Between two belt stages of a robot's wrist we need a vertical shaft. Heights count from the lower face of its small toothed wheel.

That wheel has 16 teeth for an S5M belt 10 mm wide, in a space 12 mm high. Above it come a 6 mm guide ring, a 6001 bearing from 18 to 26 mm, a spacer, and a second 6001 from 54 to 62 mm. All have 12 mm bores. A washer and an M6 screw on top must clamp this stack.

Below zero hangs a large aluminium pulley with a 14 mm bore, its hub 10 mm long, driven by a 4 × 4 × 8 mm key. A washer and an M6 screw hold it from beneath.

Peak torque is 2.55 N m. The S5M belt pulls 200 N and the large pulley's belt 62 N, 6.7 mm below zero, both to the same side. 1,500 a year.

Teeth, journal and pulley seat must run true to each other, so they are one piece of C45, turned and then hobbed. This also saves a joint between wheel and shaft. The wheel has no flanges, so the hob can run out; its neighbours guide the belt.

The 12 mm journal ends at 61 mm, 1 mm inside the upper bearing, so the washer always presses on the ring and never on the shaft. For the same reason the 14 mm stub stops 0.3 mm short of the pulley's hub. Both ends have M6 threads 13 mm deep.

Bending is greatest at the lower bearing's middle: 200 × 16 + 62 × 28.7 = 4,980 N mm, or 29 MPa in 12 mm. Belt pretension may double that, which C45 carries easily.

The keyseat is 2.5 mm deep and leaves 1.5 mm over the thread below it. Tumbling rounds the teeth's edges for the belt, and the shaft is blackened.

The model, in CadQuery:

```python
"""Intermediate shaft."""

import math
import cadquery as cq

OVER_UP = 10
PITCH = {3: 0.5, 4: 0.7, 5: 0.8, 6: 1, 8: 1.25}
FIT = 0.04  # a pilot is so much under its H7 bore
LEAD_IN = 0.5
PLATE = 4
PULLEY_KEY = (4, 8)
SHAFT_LOW = 155
COLLAR_T = 10
TOOL_END = 30
SPLINE_NUT_L = 59
NUT_PILOT = 4.5
SPLINE_BUFFER = 2
SPLINE_NUT_END = SHAFT_LOW + TOOL_END + COLLAR_T + OVER_UP + SPLINE_BUFFER
SPLINE_NUT_TOP = SPLINE_NUT_END + SPLINE_NUT_L
S5M = {"pitch": 5, "line": 0.48, "width": 3.25, "depth": 1.77, "flank": 3.275, "edge": 0.55}
PINION = {"teeth": 16, "form": S5M}
PULLEY_W = 12


def pitch_r(wheel):
    return wheel["teeth"] * wheel["form"]["pitch"] / math.pi / 2


def tip_r(wheel):
    return pitch_r(wheel) - wheel["form"]["line"]


LOW_POST_TOP = 275.5
LOW_PLATE_TOP = LOW_POST_TOP + PLATE
SECOND_PULLEY_Z = SPLINE_NUT_TOP - NUT_PILOT
BEARING, BEARING_GAP = (12, 28, 8), 28  # two 6001, and the length of the spacers between them
BEARING_STACK = 2 * BEARING[2] + BEARING_GAP
JOURNAL_SHORT = 1  # the journal ends so far inside the upper bearing, so that the end washer always clamps the inner rings
STUB_D, HUB_L, END_PLAY, END_THREAD = 14, 10, 0.3, 13


def tan(degrees):
    return math.tan(math.radians(degrees))


def polar(radius, degrees):
    return (radius * math.cos(math.radians(degrees)), radius * math.sin(math.radians(degrees)))


def drill_depth(size, depth):
    """How deep the core hole of a blind thread goes."""
    return depth + 3 * PITCH[size]


def core_d(size):
    return round(size - PITCH[size] + 0.01, 1)


def tapped(size, depth):
    """A blind thread and its core hole, from z = 0 downward."""
    core, deep = core_d(size) / 2, drill_depth(size, depth)
    profile = [(0, 0), (size / 2, 0), (size / 2, -depth), (core, -depth), (core, -deep), (0, -deep - core * tan(20))]
    return cq.Workplane("XZ").polyline(profile).close().revolve(360, (0, 0), (0, 1))


def crossing(radius, centre, reach):
    """Where, on the +y side, a circle about the origin meets one of the radius reach about centre."""
    apart = math.hypot(*centre)
    turn = math.degrees(math.atan2(centre[1], centre[0]) + math.acos((radius ** 2 + apart ** 2 - reach ** 2) / (2 * radius * apart)))
    return cq.Vector(*polar(radius, turn))


def between(about, a, b):
    """The middle of the arc from a to b about a centre."""
    return about + ((a - about) + (b - about)).normalized() * (a - about).Length


def toothed(wheel):
    """A pulley's rim, from z = 0 upward: each groove has two hollow flanks, rounded into the lands."""
    form, tip, step = wheel["form"], tip_r(wheel), 360 / wheel["teeth"]
    centre = (pitch_r(wheel), -form["width"] / 2)
    edge = crossing(tip - form["edge"], centre, form["flank"] + form["edge"])
    root = crossing(tip - form["depth"], centre, form["flank"])
    centre = cq.Vector(*centre)
    land, mouth = edge.normalized() * tip, centre + (edge - centre).normalized() * form["flank"]
    side = [(p.x, p.y) for p in (root, between(centre, root, mouth), mouth, between(edge, mouth, land), land)]
    one = [*[(x, -y) for x, y in side[::-1]], (tip - form["depth"], 0), *side, polar(tip, step / 2)]
    points = [polar(math.hypot(x, y), math.degrees(math.atan2(y, x)) + k * step) for k in range(wheel["teeth"]) for x, y in one]
    outline = cq.Workplane("XY").moveTo(*points[0])
    for middle, end in zip(points[1::2], points[2::2] + points[:1]):
        outline = outline.threePointArc(middle, end)
    return outline.close().extrude(PULLEY_W)


KEYSEAT = 2.5
JOURNAL_TOP = LOW_PLATE_TOP + BEARING_STACK - JOURNAL_SHORT - SECOND_PULLEY_Z


def keyseat(width, low, high, floor):
    """A round-ended seat for a key, open toward +x."""
    return cq.Workplane("YZ", origin=(floor, 0, (low + high) / 2)).slot2D(high - low, width, 90).extrude(width)


IDLER_KEY_Z = 0.5 - HUB_L + END_PLAY + 0.3

hub = (
    cq.Workplane("XY", origin=(0, 0, END_PLAY - HUB_L))
    .circle((STUB_D - FIT / 2) / 2)
    .extrude(HUB_L - END_PLAY)
    .faces("<Z")
    .chamfer(LEAD_IN)
)
journal = (
    cq.Workplane("XY", origin=(0, 0, PULLEY_W))
    .circle(BEARING[0] / 2)
    .extrude(JOURNAL_TOP - PULLEY_W)
    .faces(">Z")
    .chamfer(LEAD_IN)
)
thread = tapped(6, END_THREAD)

result = (
    toothed(PINION)
    .union(hub)
    .union(journal)
    .cut(keyseat(PULLEY_KEY[0], IDLER_KEY_Z, IDLER_KEY_Z + PULLEY_KEY[1], STUB_D / 2 - KEYSEAT))
    .cut(thread.translate((0, 0, JOURNAL_TOP)))
    .cut(thread.rotate((0, 0, 0), (1, 0, 0), 180).translate((0, 0, END_PLAY - HUB_L)))
)
```
